When a cleaning robot's nose climbs a door sill, its tail sinks to the floor. A small roller there keeps the water tank from scraping.

- Turns on a fixed steel pin, 2 mm across, whose axis is 4.4 mm above the floor when the robot stands level.
- Sits between two cheeks 6 mm apart, in an opening 9 mm long. The tank's underside beside it is 1.5 mm above the floor.
- Must not touch a flat floor in normal driving, but must touch before the tank does.
- Carries up to 13 N, half the robot's weight, for a second or two at each sill.
- Runs wet and without grease, on tiles, wood and grit, and must not mark them.
- One per robot, 200,000 a year.

The radius has to lie between 2.9, where the tank would touch first, and 4.4, where the roller would always drag. The bore's play on the pin, 0.08 up or down, narrows this to 2.98 to 4.32. I choose 4.0: hanging on its pin, the roller clears a level floor by 0.32, and under load it stands 1.02 below the tank.

Acetal needs no grease on a steel pin, takes up little water and doesn't mark floors. The roller is 5 wide, with 0.5 of play to each cheek. Its bore is 2.16, loose enough to turn with some grit in it. At 13 N the pressure on the pin is 13 / (2 × 5) = 1.3 MPa, which is little for acetal.

The tread falls by 0.1 from the middle to each side, and its edges are rounded. That crown gives the mould its draft and its parting line in one, and the gate sits on a side face, off the tread.

The model, in CadQuery:

```python
"""Rear roller. Its axis is Z here, and lies level in the robot; the origin is at its middle, 4.4 above the floor."""

import cadquery as cq

PIN = 2  # diameter of the steel pin
TAIL_D = 8
TAIL_W = 5

roller = (
    cq.Workplane("XZ")
    .polyline(
        [
            (PIN / 2 + 0.08, -TAIL_W / 2),
            (TAIL_D / 2 - 0.1, -TAIL_W / 2),
            (TAIL_D / 2, 0),
            (TAIL_D / 2 - 0.1, TAIL_W / 2),
            (PIN / 2 + 0.08, TAIL_W / 2),
        ]
    )
    .close()
    .revolve(360, (0, 0, 0), (0, 1, 0))
    .faces("|Z")
    .edges(cq.selectors.RadiusNthSelector(-1))
    .fillet(1)
)

result = roller
```
